- The grip by which a loaded bar cart, about 69 kg, is pushed and steered.
- Datum: the cart's end wall, and the middle of the grip.
- Two legs stand out from the wall, centred at 165 mm each way. They are 20 mm square mild steel tubes, and their outer ends are cut at 45 degrees, 70 mm from the wall at the longest.
- A gloved hand needs at least 45 mm between grip and wall.
- Load: 120 N at the middle, to push the cart up a 10 degree ramp.
- Touched with wet hands, outdoors; no open ends or sharp corners.
- 2,000 a year.

At 120 N in the middle of a 330 mm span, the bar sees 120 x 330 / 4 = 9,900 N·mm. A mild steel tube of 20 x 20 x 0.7 mm has a section modulus of about 328 mm³, so the stress is only 30 MPa. The section follows the legs, which lets all faces run flush round the corners.

With its outer face 70 mm from the wall, the 20 mm bar leaves 50 mm for the hand.

It is sawn to 350 mm over the long side and mitred at 45 degrees at both ends. Welded to the legs, the mitres close the tube and leave no cut end to catch a palm. The stock's 1 mm corner radius softens the long edges, and the powder coat covers the welds. The radius does not run round the mitres, though: left as sawn, the grip's two outer corners would be sharp right-angled edges, 20 mm high, and miss the need for no sharp corners. So these edges are welded over their full height, and only then dressed to a 1 mm radius, ahead of coating. That leaves 0.58 mm of metal across the corner, against 0.7 mm in the wall, which is ample at 30 MPa. The model shows the bar as dressed, 349.4 mm over its tips; the handle stays 350 mm wide over its legs. The leg's designer is asked to draw the same 1 mm radius on the leg's half of each corner. There are no holes, as the bar is held only by its legs.

The model, in FreeCAD:

```python
"""Handle bar. The origin is the bar's centre, 60 mm out from the cart's end wall; -Y points away from the wall."""

import FreeCAD as App
import Part
from FreeCAD import Vector

TUBE_R = 1                                       # corner radius of stock tube, and of the dressed corners
WALL = 0.7
HANDLE = 20
HANDLE_L = 350
length = HANDLE_L
w = HANDLE
h = HANDLE
wall = WALL

# the bore is overlong, so that it runs out through both mitres
stock = length + 2 * w
bore = Part.makeBox(
    stock, w - 2 * wall, h - 2 * wall,
    Vector(-stock / 2, -w / 2 + wall, -h / 2 + wall),
)
long_edges = [e for e in bore.Edges if abs(e.tangentAt(e.FirstParameter).x) > 0.99]
bore = bore.makeFillet(TUBE_R - wall, long_edges)

# rounded at the ends too: the outer corners are drawn as dressed after welding
outside = Part.makeBox(length, w, h, Vector(-length / 2, -w / 2, -h / 2))
outside = outside.makeFillet(TUBE_R, outside.Edges)

# 45 degree mitres, full length along the -Y side
profile = Part.makePolygon([
    Vector(-length / 2 - w / 2, -w, -h),
    Vector(length / 2 + w / 2, -w, -h),
    Vector(length / 2 - 3 * w / 2, w, -h),
    Vector(-length / 2 + 3 * w / 2, w, -h),
    Vector(-length / 2 - w / 2, -w, -h),
])
mitres = Part.Face(profile).extrude(Vector(0, 0, 2 * h))

result = outside.common(mitres).cut(bore)
Part.show(result)
```
